A machine cabinet needs a member that runs front to back between two corner legs, each 50 mm square, whose facing sides are 750 mm apart. Its outer face lies flush with the legs' outer faces and carries a sheet panel, which takes one M5 screw at mid-length. When the 520 kg machine is pushed on its castors with 500 N, the frame racks and puts about 30 N·m into each end; the hall is dry but oily, and eight are needed a year.

The member keeps two legs square and gives a panel one fixing point. Square tube in S235, 50 × 50 × 5, matches the legs' width, so the outer faces come flush without packing, and it welds to them all round. The seam across the outer faces is ground flush, so that the panel lies flat. It is sawn square to 750 mm.

The load is small: 30 N·m over a section modulus of about 11 cm³ gives 3 N/mm². Strength alone would allow a thinner wall. The 5 mm are there for the panel screw, which gets six turns of M5 straight in the wall, with no nut to hold inside a closed tube. That thread sits at mid-length in the outer face and is cut after welding, so that heat and spatter don't spoil it. There are no other holes, and the rail can be turned end for end.

The model, in CadQuery:

```python
"""Side rail. Its length, front to back in the cabinet, runs along z; the origin is at its middle, and the outer face looks toward +x."""

import cadquery as cq

DEPTH = 850
TUBE = 50
TUBE_WALL = 5
TUBE_R = 8

length = DEPTH - 2 * TUBE

bore = (
    cq.Workplane("XY")
    .box(TUBE - 2 * TUBE_WALL, TUBE - 2 * TUBE_WALL, length)
    .edges("|Z")
    .fillet(TUBE_R - TUBE_WALL)
)
hole = cq.Workplane("YZ", origin=(TUBE / 2, 0, 0)).circle(5 / 2).extrude(-TUBE_WALL)

tube = (
    cq.Workplane("XY")
    .box(TUBE, TUBE, length)
    .edges("|Z")
    .fillet(TUBE_R)
    .cut(bore)
    .cut(hole)
)

result = tube
```
